Two ABS jaws of a hair claw hinge on this pin, which is pushed in from above by hand tools. It passes four lugs with 2.2 mm holes, at 0 to 2.2, 2.4 to 4.6, 16.6 to 18.8 and 19 to 21.2 mm below the top face, and a spring coil of 4.4 mm bore in the space between the middle two. The first and last lugs belong to one jaw and the others to the second, which must swing freely through 70°; only the top lug may hold the pin, and it mustn't split. In a hard squeeze each jaw loads the pin sideways with about 30 N, nearly all of it at its upper lug. Expect bathroom damp and 100,000 pieces a year.

Cold heading suits a small headed pin in this number, so it is soft C10C steel, tumbled and brass-plated against damp.

The shank is 2 mm, which leaves 0.2 mm in the holes. The upper two lugs push it opposite ways with 30 N, 2.4 mm apart: 72 N mm on a section modulus of 0.785 mm³, or 92 MPa, which is little for steel.

A 3.6 mm head stops it on the top lug. Below the head, a knurled neck of 2.23 mm, measured halfway up the knurl, grips the hole with 0.03 mm of interference, so the crests sink in without splitting the lug. The neck is 1.9 mm long and a 0.3 mm cone ends it level with the lug's lower face, so it never touches the jaw that swings. The full shank runs to the bottom of the last lug, and a 0.9 mm point beyond it finds the holes and the coil.

CAD program (FreeCAD, mm):

```python
"""Pin. The head bears on z = 0; the point finds the holes and the coil."""

import FreeCAD as App
import Part
from FreeCAD import Vector

LUG_SPAN = 12
LUG_T = 2.2
LUG_PLAY = 0.2
INNER_LUG = (LUG_SPAN + LUG_T) / 2
OUTER_LUG = INNER_LUG + LUG_T + LUG_PLAY
PIN_D, HEAD_D, HEAD_H, HEAD_EDGE, POINT_D, POINT_L = 2, 3.6, 0.9, 0.5, 0.8, 0.9
BORE, NECK_L, NECK_CONE = 2.2, 1.9, 0.3  # the hole in the lugs, and the neck
NECK_D = BORE + 0.03  # halfway up the knurl, whose crests sink into the plastic without splitting the lug
GRIP = 2 * OUTER_LUG + LUG_T
PIN_L = GRIP + POINT_L

profile = [
    (0, -PIN_L), (POINT_D / 2, -PIN_L), (PIN_D / 2, -GRIP), (PIN_D / 2, -NECK_L - NECK_CONE), (NECK_D / 2, -NECK_L),
    (NECK_D / 2, 0), (HEAD_D / 2, 0), (HEAD_D / 2, HEAD_H), (0, HEAD_H),
]
wire = Part.makePolygon([Vector(x, 0, z) for x, z in profile + profile[:1]])
pin = Part.Face(wire).revolve(Vector(0, 0, 0), Vector(0, 0, 1), 360)
top_edges = [e for e in pin.Edges if e.BoundBox.ZMin > HEAD_H - 0.01]
pin = pin.makeFillet(HEAD_EDGE, top_edges)

result = pin
Part.show(result)
```
